Between the copper coil and the steel core of a 48 V motor, each side of a tooth needs an insulating wall; with 36 in a motor, that makes 360,000 a year. From the motor's axis, the steel it covers is the back of the tooth's shoe at 31.8 mm, out to 3.85 mm from the tooth's centreline; the tooth's flank, 2.2 mm from that line; and the yoke's inside, at a radius of 40.3 mm. The inner corners have a radius of 0.2 mm, the core is 13.3 mm high, and the joint to the next tooth lies 10° from the centreline. The wall slides in along the axis before winding. Wire starts 0.5 mm from the steel. Copper runs at 115 °C, and at up to 169 °C for seconds.

Only 0.5 mm is free between steel and wire. Our moulders need 0.8 mm for a wall in glass-filled plastic, so this one is PPSU film of 0.3 mm, which bears 180 °C for good. It is cut flat on a steel-rule die and folded hot twice. The remaining 0.2 mm lets it slide in, and fills with resin later.

The outside lengths follow the steel: 1.65 mm on the shoe, 8.44 mm on the flank and 4.6 mm on the yoke. The second fold turns through 96.5°, so that the flat wing lies as a chord on the yoke's arc, at most 0.07 mm off it. It ends about 0.2 mm short of the joint, clear of the next tooth's wall. The folds' outside radius of 0.6 mm clears the core's corners.

Both ends are alike, so the same piece, turned over, lines the tooth's other side.

The model, in FreeCAD:

```python
"""Slot liner. A channel of film on the shoe's back, the tooth's flank and the yoke; turned over, it lines the tooth's other side."""

import FreeCAD as App
import Part
from FreeCAD import Vector
from math import cos, radians, sin, sqrt, tan

STATOR_D = 85  # the steel core's outside diameter
SHEET = 0.35
SHEETS = 38
STACK = SHEETS * SHEET
SHOE_W = 7.7
TOOTH_W = 4.4
YOKE_D = STATOR_D - TOOTH_W  # each way round, the yoke carries half a tooth's flux
SHOE_X = 31.8  # the shoe's back
FILM, FILM_R = 0.3, 0.3  # thickness and inside radius
SHOE_WING, YOKE_WING, YOKE_FOLD = SHOE_W / 2 - TOOTH_W / 2, 4.6, 96.5  # outside lengths, and the fold that follows the yoke
LINER_WEB = sqrt((YOKE_D / 2) ** 2 - (TOOTH_W / 2) ** 2) - SHOE_X


def polar(r, angle):
    return Vector(r * cos(radians(angle)), r * sin(radians(angle)), 0)


def fillet_corners(shape, corners, radius):
    """Round the upright edges whose midpoints are the given corners."""
    edges = [e for e in shape.Edges if any(e.CenterOfMass.distanceToPoint(c) < 1e-3 for c in corners)]
    return shape.makeFillet(radius, edges)


heel, toe = Vector(SHOE_X, TOOTH_W / 2, 0), Vector(SHOE_X + LINER_WEB, TOOTH_W / 2, 0)
shoe_end, yoke_end = heel + Vector(0, SHOE_WING, 0), toe + polar(YOKE_WING, YOKE_FOLD)

# the film's inside corners
inner_heel = heel + Vector(FILM, FILM, 0)
inner_toe = toe + Vector(-FILM * tan(radians(YOKE_FOLD / 2)), FILM, 0)

profile = Part.makePolygon([
    shoe_end,
    heel,
    toe,
    yoke_end,
    yoke_end + polar(FILM, YOKE_FOLD + 90),
    inner_toe,
    inner_heel,
    shoe_end + Vector(FILM, 0, 0),
    shoe_end,
])
liner = Part.Face(profile).extrude(Vector(0, 0, STACK)).translated(Vector(0, 0, -STACK / 2))
liner = fillet_corners(liner, [heel, toe], FILM_R + FILM)
liner = fillet_corners(liner, [inner_heel, inner_toe], FILM_R)

result = liner
Part.show(result)
```
